Fitters undo this screw each time they change a fuse link, so it must start easily and survive many tightenings at 1.2 N m with a flat screwdriver. The thread is 4BA, 3.6 x 0.66 mm.

Counting from the face under its head, it passes a curved spring washer, 7 mm across and 0.4 mm thick when flat, then a 0.8 mm copper tag with a 4.7 mm slot, then a 1 mm lug with a 4.1 mm hole. Next comes a tapped brass bar 5 mm thick, and behind that a dimple 1.3 mm deep. On the other side there is 4.3 mm of height for the head, and the fuse's end is 4 mm from the screw's axis.

Supply is 200,000 a year, for indoor panels.

Repeated tightening decides the steel. At 1.2 N m the pull is about 1.2 / (0.2 x 0.0036) = 1,700 N, or some 235 MPa on a 7.1 mm² thread section. I use 23MnB4, cold headed, thread rolled, hardened to class 8.8 and zinc plated, which leaves a wide margin.

The stack is 7.2 mm thick and the dimple adds 1.3 mm, so an 8 mm shank uses nearly the whole bar without touching bottom. Its last 1.2 mm tapers to 2.6 mm, which helps the fitter find the hole.

The head is 6.4 mm across, so it covers the tag's slot through the washer and stays clear of the fuse's end. It is 2.2 mm high with a rounded edge. The slot is 1 mm wide and 1.1 mm deep, half the head's height.

The part in build123d (millimetres):

```python
"""Fuse screw."""

from build123d import *

BA_D = 3.6
BA_L = 8
BA_TIP_D = 2.6
BA_TIP_L = 1.2
BA_HEAD_D, BA_HEAD_H, BA_HEAD_R, BA_SLOT_W, BA_SLOT_DEPTH = 6.4, 2.2, 1, 1, 1.1

with BuildPart() as screw:
    with BuildSketch(Plane.XZ) as section:
        Polygon((0, -BA_L), (BA_TIP_D / 2, -BA_L), (BA_D / 2, BA_TIP_L - BA_L), (BA_D / 2, 0),
                (BA_HEAD_D / 2, 0), (BA_HEAD_D / 2, BA_HEAD_H), (0, BA_HEAD_H), align=None)
        fillet(section.vertices().group_by(Axis.X)[-1].sort_by(Axis.Y)[-1], BA_HEAD_R)
    revolve(axis=Axis.Z)
    with Locations((0, 0, BA_HEAD_H)):
        Box(2 * BA_HEAD_D, BA_SLOT_W, 2 * BA_SLOT_DEPTH, mode=Mode.SUBTRACT)

result = screw.part
```
